For 3,000 robots a year, a 170 g lidar with a 60 mm square base must be held level, its base 12.5 mm above a steel bridge, so that its beam looks out through a slot in the housing. Taking the lidar's axis as datum, with y toward the robot's middle, the lidar has M3 threads in its base on a 44 mm square, and the bridge offers M4 threads at x ±50, y 5 and 23, but ends at y −12. Housing posts of radius 6.5 at the foot stand at x ±90, y 9, the housing's front is 45 mm ahead of the axis, and shocks reach 5 g in a dry space.

The lidar sits partly beyond the bridge's front edge, so it needs a small table that reaches forward. Its load is only 1.7 N × 5 = 8 N, and 1.5 mm sheet is ample. Galvanised DX51D needs no coating after cutting.

The shape is a hat: a top of 68 × 62 mm, two short legs, and feet turned outward to the bridge's threads. The feet span 117 mm and stay well inside the housing posts. The top's underside is 11 mm above the bridge, which leaves room for the M3 screw heads that come up into the lidar. These go in on the bench, before the bracket is mounted.

Only 6.5 mm of each leg is straight between its two bends, so the brake needs a narrow die. Both legs are bent alike, which keeps the top level.

CAD program (FreeCAD, mm):

```python
"""Lidar bracket."""

import math
import FreeCAD as App
import Part
from FreeCAD import Vector

CLEAR = {3: 3.4, 3.5: 4, 4: 4.5, 5: 5.5, 6: 6.6}  # ISO 273 clearance holes
PLATE_T, THIN_T = 2.5, 1.5
BRIDGE_Z = 86
LIDAR_Y = -205
LIDAR_Z = 101
LIDAR_W = 60
LIDAR_HOLES = 44
BRACKET_SCREWS = [(x, y) for x in (-50, 50) for y in (182, 200)]  # the bridge's threads; y is the distance from the robot's middle, toward the lidar at -Y
BRIDGE_TOP = BRIDGE_Z + PLATE_T


def dots(points, d, z, depth):
    return [Part.makeCylinder(d / 2, depth, Vector(x, y, z)) for x, y in points]


def square_of(pitch, at=(0, 0)):
    return [(at[0] + u * pitch / 2, at[1] + v * pitch / 2) for u in (-1, 1) for v in (-1, 1)]


def hat_legs(width, length, height, foot):
    """Two legs of thin sheet under a top of that outer width, their feet turned outward."""
    t = THIN_T
    y = -length / 2
    top_x, top_z = width / 2 - 2 * t, -t  # centre of the upper bend
    foot_x, foot_z = width / 2 + t, 2 * t - height  # centre of the lower bend
    end_x = foot_x + foot
    k = math.sqrt(0.5)

    def line(x0, z0, x1, z1):
        return Part.LineSegment(Vector(x0, y, z0), Vector(x1, y, z1)).toShape()

    def arc(start, middle, end):
        return Part.Arc(*[Vector(x, y, z) for x, z in (start, middle, end)]).toShape()

    profile = Part.Wire([
        arc((top_x, t), (top_x + 2 * t * k, top_z + 2 * t * k), (top_x + 2 * t, top_z)),
        line(top_x + 2 * t, top_z, foot_x - t, foot_z),
        arc((foot_x - t, foot_z), (foot_x - t * k, foot_z - t * k), (foot_x, foot_z - t)),
        line(foot_x, foot_z - t, end_x, foot_z - t),
        line(end_x, foot_z - t, end_x, -height),
        line(end_x, -height, foot_x, -height),
        arc((foot_x, -height), (foot_x - 2 * t * k, foot_z - 2 * t * k), (foot_x - 2 * t, foot_z)),
        line(foot_x - 2 * t, foot_z, top_x + t, top_z),
        arc((top_x + t, top_z), (top_x + t * k, top_z + t * k), (top_x, 0)),
        line(top_x, 0, top_x, t),
    ])
    leg = Part.Face(profile).extrude(Vector(0, length, 0))
    corners = [e for e in leg.Edges if e.CenterOfMass.x > end_x - 0.01 and e.BoundBox.ZLength > t / 2]
    leg = leg.makeFillet(3, corners)
    return [leg, leg.mirror(Vector(0, 0, 0), Vector(1, 0, 0))]


width, length = LIDAR_W + 8, LIDAR_W + 2
height = LIDAR_Z - THIN_T - BRIDGE_TOP

bracket = Part.makeBox(width, length, THIN_T, Vector(-width / 2, -length / 2, 0))
bracket = bracket.fuse(hat_legs(width + 4 * THIN_T, length, height, 20)).removeSplitter()
holes = dots([(x, -y - LIDAR_Y) for x, y in BRACKET_SCREWS], CLEAR[4], -height - 1, THIN_T + 2)
holes += dots(square_of(LIDAR_HOLES), CLEAR[3], -1, THIN_T + 2)
bracket = bracket.cut(holes)

result = bracket
Part.show(result)
```
